A robot's turning axis ends at a movable stop, and the stop needs a cushion on each side.

The stop is a curved shoe in an arc-shaped pocket, 17 mm wide between radii 45 and 62 mm and 14 mm deep, with 3.5 mm corner radii. Flanges overhang its open top by 2.5 mm on the inner side and 3 mm on the outer.

What the cushion must do:
- fill the space between the shoe and the pocket's end, which may be placed up to 25° of arc from the shoe;
- take 4.5 J from a full-speed strike at 54 mm radius, giving about 6° and no more than 8°, with a peak near 1.8 kN;
- spring back and hold the shoe in place without play;
- stay put during assembly without glue, since vapours are unwelcome in the cleanroom.

Two per robot, 600 a year.

Six degrees at 54 mm radius is 5.7 mm of travel. A pad of 21.3° is about 20 mm long there, and fitting it takes up 0.3 mm, so a strike squeezes it by 30% in all, which polyurethane bears again and again. I choose 80 Shore A; the force at that squeeze is an estimate to be tested.

Rubber hardly changes volume, so it needs somewhere to go. The pad is 10 mm thick in the 14 mm deep pocket, and bulges into the free 4 mm. Squeezed by 30% it needs 10 / 0.7 = 14.3 mm, so at the very end of a strike it fills the pocket, swells a little into the opening between the flanges and stiffens; the test must show whether the peak stays near 1.8 kN. A pad that filled the pocket could bulge only through the opening between the flanges, and would be much stiffer.

It is a flat shape of constant thickness, so a water jet cuts it from sheet, with no mould or die to pay for. A steel-rule die would leave hollow edges on so thick a pad, and its fit depends on tenths of a millimetre. Its sides lie at radii 44.85 and 62.15 mm: 0.3 mm wider than the pocket, so it grips when pressed in. The corners have the pocket's 3.5 mm radius.

The pocket's ends lie 21° from the shoe. A pad of just that length, cut 0.2 mm short, would leave the shoe as much play, so the pad has 21.3°. It is then 0.3 mm longer than its space at 54 mm radius, and both pads press on the shoe.

CAD program (OpenSCAD, mm):

```openscad
// Turn bumper. Polyurethane of 80 Shore A, pressed in between the sides of its pocket. It is lower than the pocket, so that it can bulge.

$fn = 96;

STOP_TRACK = [45, 62];
STOP_CORNER = 3.5;
BUMPER_ARC = 21.3;  // its space is 21, so that it presses on the shoe
BUMPER_T = 10;
BUMPER_GRIP = 0.3;

ARC_STEPS = 48;

function polar(radius, angles) = [for (a = angles) radius * [cos(a), sin(a)]];

function steps(from, to) = [for (i = [0:ARC_STEPS]) from + (to - from) * i / ARC_STEPS];

// Part of a ring round the origin, with round corners.
module sector(radii, angles, corner) {
    offset(r = corner)
        offset(delta = -corner)
            polygon(concat(
                polar(radii[1], steps(angles[0], angles[1])),
                polar(radii[0], steps(angles[1], angles[0]))
            ));
}

module bumper_outline() {
    sector(
        STOP_TRACK + [-BUMPER_GRIP / 2, BUMPER_GRIP / 2],
        [-BUMPER_ARC / 2, BUMPER_ARC / 2],
        STOP_CORNER
    );
}

linear_extrude(BUMPER_T)
    bumper_outline();
```
